In a humanoid's hip, one drive turns the leg about a vertical axis and the next swings it fore and aft. Design the piece between their outputs.

Requirements, measured from the centre of the upper drive's flange, which faces down:

- The lower drive's axis runs sideways, 80 mm below. Its flange faces inboard, 33 mm inboard of the vertical axis.
- Both flanges are 55 mm across, with a 20 mm pilot 2.5 mm high, six M5 threads and three 6 mm pins, 4 mm proud, all on a 38 mm circle.
- The thigh reaches 28 mm inboard, and swings about the lower axis from 45° back to 100° forward. Its upper outline is a taut band round two circles: one of 58 mm radius on that axis, and one of 63 mm radius 122 mm further down, on a line that leans 4° forward.
- Peak moment 150 N m about any axis.
- One piece for both legs, 100 a year.
- The upper joint is screwed up first; then the thigh is hung on.

Two flanges at right angles call for a plain angle: a pad under the upper flange and a leg down the thigh's inner side. Both are 10 mm thick and 60 mm wide. The pad ends 12 mm above the thigh's round top, and the leg stays 5 mm inboard of the thigh.

The pad's gap is far smaller at 100° forward. The thigh's front edge then rises at 100 + 4 - 90 + 2.3 = 16.3°, the last part because the thigh widens. Under the pad's edge, 30 mm forward, it stands 58 / cos 16.3° + 30 x tan 16.3° = 69.2 mm above the lower axis. The pad's underside is at 70 mm, and the inner corner's radius takes 0.2 mm of that, so only about 0.6 mm is left. One degree more would close it, so the controller must not let the thigh pass 100°.

The leg is weakest across its thickness. At 150 N m, between the two flanges, it sees 150,000 / (60 x 10² / 6) = 150 MPa in bending, and about 84 MPa in shear when twisted. That suits 7075, milled from solid. The inner corner has a 6.5 mm radius, since the moment turns there, and the outer edge is rounded to 8 mm.

Each arm has a pilot bore and reamed holes for the three drive pins. The M5 heads sink into counterbores over a 4.5 mm web. The upper ones are reached from below before the thigh is hung, the lower ones from inboard. The outline is symmetrical fore and aft, so turned half round the piece fits the other leg.

The model, in CadQuery:

```python
"""Yaw bracket. On the yaw unit's output; its leg hangs inside the thigh and takes the hip pitch unit's output.
The origin is on the vertical axis, 45 above the face of the upper drive's flange."""

import math
import cadquery as cq

HIP_DROP = 125
SLIP = 0.02
LEAD_IN = 0.4
CLEARANCE = {2: 2.4, 2.5: 2.9, 3: 3.4, 4: 4.5, 5: 5.5, 6: 6.6}
COUNTERBORE = {3: 6.5, 4: 8, 5: 9.5}
LARGE = dict(
    rise=9, spigot=20, out_screw=5, out_circle=38, out_count=6, out_start=30, out_web=4.5,
    pin=6, pin_circle=38, pin_count=3)
YAW_FACE = -36  # z of the yaw units' mounting face
BRACKET_R = 30
YAW_PAD_T, YAW_LEG_T = 10, 10
THIGH_W, THIGH_WEB = 28, 4  # half the width; the plates' thickness at the units
UNIT_X = THIGH_WEB - THIGH_W  # x of the faces of the thigh's units; inward is -x on the left leg


def output_seat(body, u, origin, normal, x_dir, thick, web):
    """The pilot bore, dowel holes and screw holes of a link that lies on a unit's output flange.
    The origin is on the link's seating face, the normal points at the unit."""
    normal = cq.Vector(*normal)
    seat = cq.Workplane(cq.Plane(origin, x_dir, normal))
    back = cq.Workplane(cq.Plane(cq.Vector(*origin) - normal * thick, x_dir, normal * -1))
    pin = u["pin"] + SLIP
    screw = u["out_screw"]
    return (
        body.copyWorkplane(seat)
        .cskHole(u["spigot"], u["spigot"] + 2 * LEAD_IN, 90, thick)
        .copyWorkplane(seat)
        .polarArray(u["pin_circle"] / 2, 0, 360, u["pin_count"])
        .cskHole(pin, pin + 2 * LEAD_IN, 90, thick)
        .copyWorkplane(back)
        .polarArray(u["out_circle"] / 2, u["out_start"], 360, u["out_count"])
        .cboreHole(CLEARANCE[screw], COUNTERBORE[screw], thick - web, thick)
    )


top, face, r, root = YAW_FACE - LARGE["rise"], UNIT_X - LARGE["rise"], BRACKET_R, 6.5
under = top - YAW_PAD_T

pad = (
    cq.Workplane("XY", origin=(0, 0, under))
    .moveTo(face, -r)
    .lineTo(0, -r)
    .threePointArc((r, 0), (0, r))
    .lineTo(face, r)
    .close()
    .extrude(YAW_PAD_T)
)
leg = (
    cq.Workplane("YZ", origin=(face - YAW_LEG_T, 0, 0))
    .moveTo(-r, top)
    .lineTo(-r, -HIP_DROP)
    .threePointArc((0, -HIP_DROP - r), (r, -HIP_DROP))
    .lineTo(r, top)
    .close()
    .extrude(YAW_LEG_T)
)
bend = root * (1 - math.sqrt(0.5))
corner = (
    cq.Workplane("XZ")
    .moveTo(face, under)
    .lineTo(face + root, under)
    .threePointArc((face + bend, under - bend), (face, under - root))
    .close()
    .extrude(r, both=True)
)

bracket = pad.union(leg).union(corner)
bracket = bracket.faces("<X").edges(">Z").fillet(8)
bracket = output_seat(bracket, LARGE, (0, 0, top), (0, 0, 1), (0, 1, 0), YAW_PAD_T, LARGE["out_web"])
bracket = output_seat(bracket, LARGE, (face, 0, -HIP_DROP), (1, 0, 0), (0, 0, 1), YAW_LEG_T, LARGE["out_web"])

result = bracket
```
